Clear lift-off covers protect the food well of a buffet cart. Each is a 3 mm plastic sheet, 704 mm long, with a flat top and sloping long edges. Design the piece that carries it at each end, four a cart, 2,000 a year.

Heights are from the deck, y from the well's centre line, mm. The sheet's flat underside is at 27, out to y ±284; its slopes come down to y ±312 at height 3. The well is 536 wide. Its rim reaches y ±286 and stands 6 high; the piece must cross it without touching. The cover's outer end lies 49 beyond the well's end, and the rim's inner face must locate the cover there and sideways, with about 3 of play. One piece should suit both ends of a cover.

A cover weighs under 4 kg, is lifted off daily and gets washed.

Daily washing and handling point to 304 stainless. At 2 mm it is stiff enough to stand on edge and thick enough to tap. It is laser-cut, folded with one radius, then drilled and tapped.

The upright plate stands on two feet, 17 mm wide, at y 290 to 307. They rest on the deck 4 mm outside the rim. Between them the plate's lower edge is at 6.5 mm, 0.5 mm over the rim. Its sloping ends tuck in under the sheet's slopes.

A 17 mm flange at the top supports the sheet and has three M4 threads for its screws. From the flange two arms reach inward and turn down as tabs, 15 mm wide, as far as deck level. Their outer faces are 52 mm from the cover's end and their edges at y ±265, which gives the tabs 3 mm of play both ways. The feet's 4 mm leaves room for that sideways: at the cover's inner end, where the plate crosses the well, feet only 1 mm outside the rim would meet its outer face after 1 mm. The part is symmetrical, so it fits either end.

The model, in FreeCAD:

```python
"""Cover end."""

import math

import FreeCAD as App
import Part
from FreeCAD import Vector

HEAVY = 2
WELL_L = 1312
WELL_W = 536
COLLAR_W = 18
COLLAR_H = 6
COVER_L, COVER_GAP, COVER_TOP, COVER_FOOT, COVER_H, COVER_T, COVER_PLAY = 704, 2, 285, 312, 30, 3, 3
END_HOLES = [(-10, y) for y in (15 - COVER_TOP, 0, COVER_TOP - 15)]


def fold(corner, end, foot, span, t=HEAVY):
    """Sheet folded down at the corner, t thick, with an inside radius of t."""
    start, stop = span
    side = 1 if end > corner else -1
    inner = corner + side * t
    bend_x, bend_z = corner + side * 2 * t, top - 2 * t

    def point(x, z):
        return Vector(x, start, z)

    def bend(r):
        d = r * math.sqrt(0.5)
        return Part.Arc(
            point(bend_x - side * r, bend_z),
            point(bend_x - side * d, bend_z + d),
            point(bend_x, bend_z + r),
        ).toShape()

    outline = Part.Wire([
        Part.makeLine(point(corner, foot), point(corner, bend_z)),
        bend(2 * t),
        Part.makeLine(point(bend_x, top), point(end, top)),
        Part.makeLine(point(end, top), point(end, top - t)),
        Part.makeLine(point(end, top - t), point(bend_x, top - t)),
        bend(t),
        Part.makeLine(point(inner, bend_z), point(inner, foot)),
        Part.makeLine(point(inner, foot), point(corner, foot)),
    ])
    return Part.Face(outline).extrude(Vector(0, stop - start, 0))


top, y, rim = COVER_H - COVER_T, COVER_FOOT - 5, WELL_W / 2 + COLLAR_W + COVER_PLAY + 1
reach = COVER_L + (COVER_GAP - WELL_L) / 2 + COVER_PLAY + HEAVY

# it stands on two feet, which clear the rim by more than the tabs' play
half = [(rim, COLLAR_H + 0.5), (rim, 0), (y, 0), (y, 2), (COVER_TOP - 1, top - 2 * HEAVY)]
outline = half + [(-u, v) for u, v in reversed(half)] + half[:1]
plate = Part.Face(Part.makePolygon([Vector(0, u, v) for u, v in outline])).extrude(Vector(-HEAVY, 0, 0))
flange = fold(0, -17, top - 10, (5 - COVER_TOP, COVER_TOP - 5))

# tabs drop inside the well's rim
tab = fold(-reach, -10, 0, (WELL_W / 2 - 18, WELL_W / 2 - COVER_PLAY))
other_tab = tab.mirror(Vector(0, 0, 0), Vector(0, 1, 0))

holes = [Part.makeCylinder(4 / 2, 12, Vector(u, v, COVER_H - 12)) for u, v in END_HOLES]

result = plate.multiFuse([flange, tab, other_tab]).cut(holes).removeSplitter()
Part.show(result)
```
